This is the central structure of a six-rotor drone. It joins six folding arms, a slide-in battery, the boards and two legs. Dimensions are in mm from the aircraft's centre at ground level: x sideways, y aft, z up.

- Arms every 60° from x, on 3 mm tangential pins: radius 97.1, z 281.8 at 0° and 180°; radius 117.3, z 281.9 elsewhere.
- Tubes rise 18.5° and 21°; arms fold down 90° and 110°. Their forks are 18.2 wide inside.
- Each arm lifts with 12 N at radius 305. Its end face, square to the tube and in line with the pin, needs a stop above the pin, 4 thick, which its catch hooks behind. The catch is 7.4 wide and hooks over the stop 9.6 above the tube's axis.
- Battery 75 wide, 72 high, centred at z 260, entering from aft to y −78. Grooves in its top at x ±24, 3.4 wide at y 32 and 5 deep; from there to the nose, walls and grooves have 0.55° of draft. Contacts at z 289.
- Power board underside at z 302, screws at (±30, ±60).
- Leg screws at (±44.5, ±12.5), z 226.5. A tang on each leg's housing, 2 thick and 11.3 wide, rises to z 268.5 at x ±52.4 and needs a wall inboard and outboard of it.
- The lower shell, 1.5 thick, lies under the frame and carries the battery in a tub. Outside the tub its underside is at z 262 and rises by 25° toward each arm. Two ribs cross the tub under the battery, at the leg screws.
- Other screws from above or below, at (x, y): lower shell (±46.5, -23), (±46.5, 23) and (±46.5, 52); upper shell (±29, -71) and (±29, 72); port board (±20.5, 69.5), its underside at z 301.6.
- Screws in the front wall, at (x, z): lower shell (±33, 252); front panel (±17.5, 250) and (±17.5, 292); vision module (±19, 270); contacts (±11, 289).
- Outdoor use; 3,000 a year.

The largest arm moment is 12 N x 0.208 m = 2.5 N m, and six hinges must stay true to one another. One moulding in PA6-GF30 holds them all. The pin holes are drilled in a jig afterwards, so they don't depend on slides or shrinkage.

The body is a tunnel round the battery, with a 1.8 mm deck above it that carries the boards. Its side walls leave 0.5 mm or more beside the battery. Two guides under the deck run in the battery's grooves and hold its nose in line with the contacts.

Each arm turns on two cheeks about 3 mm thick, which stand inside its fork. A 4 mm bridge joins them above the pin: thrust presses the arm against its outer face, and the catch hooks behind it. Lugs below the pins stop the folded arms.

Posts run from the side arms' cheeks down to the leg screws. Flanges tie them to the corner arms. The front wall needs a slide; everything else is drafted to draw vertically.

The part in CadQuery (millimetres):

```python
"""Frame. Battery tunnel, board deck and the six arm tongues.."""

import math
import cadquery as cq

WALL, DRAFT = 1.5, 1.0
PILOT, CLEAR, BOSS_D = 1.75, 2.5, 4.6  # for 2.2 mm thread-forming screws
ARMS = [0, 60, 120, 180, 240, 300]
SEAM_Z = 288
SEAM_R, RISE = {"side": 95, "corner": 115}, {"side": 18.5, "corner": 21}
FOLD = {"side": 90, "corner": 110}
PIN_DROP, KNUCKLE_R, PIN_D = 6.5, 4.5, 3
CHEEK_IN = 5.7
CHEEK_OUT = 8.7
BRIDGE, BRIDGE_LOW, BRIDGE_LIP, STOP_REACH = 4, 3, 9.6, 5
CATCH_HALF = 3.7
CHINE_Z = 262
BOWL_SLOPE = 25
BOWL_REACH = 31
BULGE_Z = 225
NOSE_SCREWS = [(-33, 252), (33, 252)]
PANEL_SCREWS = [(x, z) for x in (-17.5, 17.5) for z in (250, 292)]
ROOF_SCREWS = [(x, y) for x in (-29, 29) for y in (-71, 72)]
FLANGE_SCREWS = [(x, y) for x in (-46.5, 46.5) for y in (-23, 23, 52)]
BATTERY_HEIGHT = 72
BATTERY_Z = 260
BATTERY_SEAM = 32
BATTERY_DRAFT = 0.55
GROOVE_X, GROOVE_W, GROOVE_DEPTH, GUIDE_PLAY = 24, 3.4, 5, 0.1
BAY_HALF, BULKHEAD_Y, BULKHEAD_FOOT, DECK_Z, FRAME_WALL = 38, -80, 246, 298.3, 1.8
PLUG_Z = 289
PLUG_SCREWS = [(-11, 289), (11, 289)]
MODULE_BACK = -84.4
MODULE_SCREWS = [(-19, 270), (19, 270)]
BOARD_Z = 302
POWER_SCREWS = [(x, y) for x in (-30, 30) for y in (-60, 60)]
PORT_Z = 301.6
PORT_SCREWS = [(-20.5, 69.5), (20.5, 69.5)]
LEG_SCREWS, TANG = [(44.5, -12.5), (44.5, 12.5)], (51.4, 53.4)


def cos(degrees):
    return math.cos(math.radians(degrees))


def tan(degrees):
    return math.tan(math.radians(degrees))


def kind(azimuth):
    return "corner" if azimuth % 180 else "side"


def turn(azimuth):
    return cq.Location(cq.Vector(0, 0, 0), cq.Vector(0, 0, 1), azimuth)


def seam(azimuth):
    """An arm root's frame: on the tube's axis at the fold seam, x outward along the tube."""
    return turn(azimuth) * cq.Location(cq.Vector(SEAM_R[kind(azimuth)], 0, SEAM_Z), cq.Vector(0, 1, 0), -RISE[kind(azimuth)])


def hinge(azimuth, fold=0):
    return seam(azimuth) * cq.Location(cq.Vector(0, 0, -PIN_DROP), cq.Vector(0, 1, 0), fold)


def place(part, location):
    return cq.Workplane(obj=part.val().moved(location))


def oblong(x0, x1, y0, y1):
    return [(x0, y0), (x1, y0), (x1, y1), (x0, y1)]


def centred(width, height, x=0, y=0):
    """The limits x0, x1, y0, y1 of a rectangle round (x, y)."""
    return x - width / 2, x + width / 2, y - height / 2, y + height / 2


def blend(first, z0, second, z1):
    return (
        cq.Workplane("XY", origin=(0, 0, z0))
        .polyline(first).close()
        .workplane(offset=z1 - z0)
        .polyline(second).close()
        .loft(ruled=True)
    )


def block(x0, x1, y0, y1, z0, z1):
    return cq.Workplane("XY").box(x1 - x0, y1 - y0, z1 - z0, centered=False).translate((x0, y0, z0))


def drafted(limits, z0, z1, draft=DRAFT):
    """A prism that narrows from z0 to z1."""
    x0, x1, y0, y1 = limits
    inset = abs(z1 - z0) * tan(draft)
    return blend(oblong(x0, x1, y0, y1), z0, oblong(x0 + inset, x1 - inset, y0 + inset, y1 - inset), z1)


def peg(d, at, way, length, draft=DRAFT):
    """A round pin or hole of diameter d at its start, which narrows along its way."""
    return cq.Workplane(obj=cq.Solid.makeCone(d / 2, d / 2 - length * tan(draft), length, cq.Vector(*at), way))


def pin(d):
    """A cylinder across an arm, on its hinge axis."""
    return cq.Workplane("XZ").circle(d / 2).extrude(10, both=True)


Y = cq.Vector(0, 1, 0)
Z = cq.Vector(0, 0, 1)


def bowl(lift=0):
    """All that lies above the body's underside, which rises toward each arm."""

    def rim(growth):
        side, corner = (SEAM_R[name] - BOWL_REACH + growth for name in ("side", "corner"))
        tip, shoulder = corner / cos(30), (corner - side / 2) / cos(30)
        return [(0, -tip), (side, -shoulder), (side, shoulder), (0, tip), (-side, shoulder), (-side, -shoulder)]

    return blend(rim(0), CHINE_Z + lift, rim(70 / tan(BOWL_SLOPE)), CHINE_Z + lift + 70)


def battery_lean(y):
    """How far the case's draft has drawn its walls in at y."""
    return (BATTERY_SEAM - y) * tan(BATTERY_DRAFT)


GATE_POST = (0, -68)


def bay_flare(z):
    return (DECK_Z - FRAME_WALL - z) * tan(0.6)


def bay():
    flare = bay_flare(BULKHEAD_FOOT - 1)
    return drafted((-BAY_HALF - flare, BAY_HALF + flare, BULKHEAD_Y - flare, 130), BULKHEAD_FOOT - 1, DECK_Z - FRAME_WALL, 0.6)


def tongue(azimuth):
    """The two cheeks that an arm turns on, with the bridge that it presses against and hooks behind.."""
    fold = FOLD[kind(azimuth)]
    lug = [(0, 0), (-1, -5), (STOP_REACH, -5), (STOP_REACH, -2.2), (3.9, 1.2)]
    cheeks = (
        place(block(30, 130, -10, 10, CHINE_Z, DECK_Z), turn(azimuth))
        .intersect(bowl(1.1 * WALL + 0.05))
        .cut(place(block(0, 60, -12, 12, -40, 40), seam(azimuth)))
        .union(place(pin(2 * KNUCKLE_R - 0.6), hinge(azimuth)))
        .union(place(cq.Workplane("XZ").polyline(lug).close().extrude(10, both=True), hinge(azimuth, fold)))
    )

    walls = drafted(centred(2 * BAY_HALF + 5.4, 200), DECK_Z, CHINE_Z, 0.6).intersect(
        place(block(20, 140, -7, 7, CHINE_Z, DECK_Z), turn(azimuth))
    )
    lean = 20 * tan(0.6)
    section = [(CHEEK_IN + lean, CHINE_Z), (CHEEK_OUT + lean, CHINE_Z), (CHEEK_OUT - lean, CHINE_Z + 40), (CHEEK_IN - lean, CHINE_Z + 40)]
    for side in (-1, 1):
        cheek = cq.Workplane("YZ", origin=(20, 0, 0)).polyline([(side * y, z) for y, z in section]).close().extrude(120)
        walls = walls.union(place(cheek, turn(azimuth)))
    if kind(azimuth) == "side":  # the tang of the leg housing stands between these two walls
        for x in (TANG[0] - 1.1, TANG[1] + 1.15):
            walls = walls.union(place(drafted(centred(2.6, 14, x), DECK_Z, CHINE_Z, 0.6), turn(azimuth)))
    walls = walls.union(place(block(-BRIDGE, 1, -7, 7, BRIDGE_LOW, 20), seam(azimuth)))

    catch = block(-BRIDGE - 1, 1, -CATCH_HALF - 0.4, CATCH_HALF + 0.4, BRIDGE_LIP, 20)
    return cheeks.intersect(walls).cut(place(catch, seam(azimuth)))


FRAME_FOOT = CHINE_Z + 1.1 * WALL + 0.05


def post(x, y):
    """A strut from the side arm's cheek down to the leg screw at (x, y). With the lower shell's ribs the posts close a ring round the battery.."""
    side, waist, low = math.copysign(1, y), FRAME_FOOT + 0.35, BULGE_Z + WALL + 0.05
    web = centred(13, 2.8, 45.4, side * 9.7)
    return (
        drafted(web, waist, low, 0.55)
        .union(blend(oblong(*web), waist, oblong(*centred(3, 1.4, 40.9, side * 9.1)), 288))
        .union(peg(BOSS_D + 0.7, (x, y, waist), -Z, waist - low, 0.55))
        .cut(cq.Workplane("XY", origin=(x, y, low)).circle(PILOT / 2).extrude(7))
    )


def frame_flange():
    """A quarter of the flange that ties the corner arms to the posts.."""
    return (
        cq.Workplane("XY", origin=(0, 0, FRAME_FOOT))
        .polyline([(39, 7.3), (49.4, 7.3), (49.4, 66), (46.5, 66), (39, 53)]).close()
        .extrude(2.4)
    )


def battery_guide():
    """Runs in the battery's groove and holds its nose in line with the plug. A battery upside down meets its end.."""
    sections = []
    for y, back, width in ((BATTERY_SEAM - 4, 0.6, 0.6), (BATTERY_SEAM - 10, 0, 1.3), (BULKHEAD_Y - 0.5, 0, 1.3)):
        flank = GROOVE_X - GROOVE_W / 2 - battery_lean(y) + GUIDE_PLAY + back
        foot = BATTERY_Z + BATTERY_HEIGHT / 2 - GROOVE_DEPTH - battery_lean(y) + 2 * GUIDE_PLAY
        corners = [(flank + 0.07, foot), (flank + width - 0.07, foot), (flank + width, DECK_Z - 1), (flank, DECK_Z - 1)]
        sections.append(cq.Wire.makePolygon([cq.Vector(x, y, z) for x, z in corners], close=True))
    return cq.Workplane(obj=cq.Solid.makeLoft(sections, True))


def frame_moulding():
    foot, front = FRAME_FOOT, BULKHEAD_Y - 2
    frame = (
        drafted((-BAY_HALF - 2.2, BAY_HALF + 2.2, front - 0.3, 85.6), CHINE_Z, DECK_Z, 0.6)
        .intersect(bowl(foot - CHINE_Z))
        .union(block(-24, 24, 80, 90, DECK_Z - FRAME_WALL, DECK_Z))
    )
    for azimuth in ARMS:
        frame = frame.union(tongue(azimuth))

    flank = frame_flange().union(frame_flange().mirror("XZ"))
    for x, y in LEG_SCREWS:
        flank = flank.union(post(x, y))
    frame = frame.union(flank).union(flank.rotate((0, 0, 0), (0, 0, 1), 180))

    bulkhead = cq.Workplane("XZ", origin=(0, BULKHEAD_Y, 0))
    half = [(36.5, BULKHEAD_FOOT), (36.5, 261), (33, 264), (33, DECK_Z)]
    frame = (
        frame.cut(block(-33, 33, front - 1, front, 260, DECK_Z))
        .union(bulkhead.polyline(half + [(-x, z) for x, z in reversed(half)]).close().extrude(BULKHEAD_Y - front))
        .cut(bay())
    )
    guide = battery_guide()
    frame = frame.union(guide).union(guide.mirror("YZ"))

    for x, y in FLANGE_SCREWS:
        frame = frame.union(peg(BOSS_D, (x, y, foot), Z, 7))
        frame = frame.union(drafted(centred(6.5, 1.4, math.copysign(42.5, x), y), foot, foot + 6.5))
    frame = frame.cut(cq.Workplane("XY", origin=(0, 0, foot)).pushPoints(FLANGE_SCREWS).circle(PILOT / 2).extrude(7))

    frame = frame.union(peg(4, (*GATE_POST, DECK_Z - 0.1), Z, BOARD_Z - DECK_Z + 0.1))  # pad for the gate

    for x, y in ROOF_SCREWS:
        frame = frame.union(peg(8.4, (x, y, DECK_Z - 0.1), Z, 3.1, 3))
        frame = frame.cut(peg(5.4, (x, y, DECK_Z - FRAME_WALL), Z, FRAME_WALL + 1.3, 3))
    frame = frame.cut(cq.Workplane("XY", origin=(0, 0, DECK_Z)).pushPoints(ROOF_SCREWS).circle(CLEAR / 2).extrude(4))

    for screws, z in ((POWER_SCREWS, BOARD_Z), (PORT_SCREWS, PORT_Z)):
        for x, y in screws:
            frame = frame.union(peg(BOSS_D + 0.2, (x, y, DECK_Z - 0.1), Z, z - DECK_Z + 0.1))
        frame = frame.cut(cq.Workplane("XY", origin=(0, 0, z)).pushPoints(screws).circle(PILOT / 2).extrude(-6))

    for screws, height in ((NOSE_SCREWS, 4.55), (MODULE_SCREWS, front - MODULE_BACK), (PLUG_SCREWS, 3)):
        for x, z in screws:
            frame = frame.union(peg(BOSS_D + 0.2, (x, front + 0.1, z), -Y, height + 0.1))
        frame = frame.cut(cq.Workplane("XZ", origin=(0, BULKHEAD_Y, 0)).pushPoints(screws).circle(PILOT / 2).extrude(7))

    panel_holes = cq.Workplane("XZ", origin=(0, BULKHEAD_Y, 0)).pushPoints(PANEL_SCREWS).circle(CLEAR / 2).extrude(3)
    plug_slot = (
        cq.Workplane("XZ", origin=(0, BULKHEAD_Y, PLUG_Z))
        .rect(15.4, 7.4)
        .extrude(BULKHEAD_Y - front + 1)
        .edges("|Y").fillet(0.6)
    )
    return frame.cut(panel_holes).cut(plug_slot)


frame = frame_moulding()
for azimuth in ARMS:
    frame = frame.cut(place(pin(PIN_D + 0.1), hinge(azimuth)))

result = frame
```
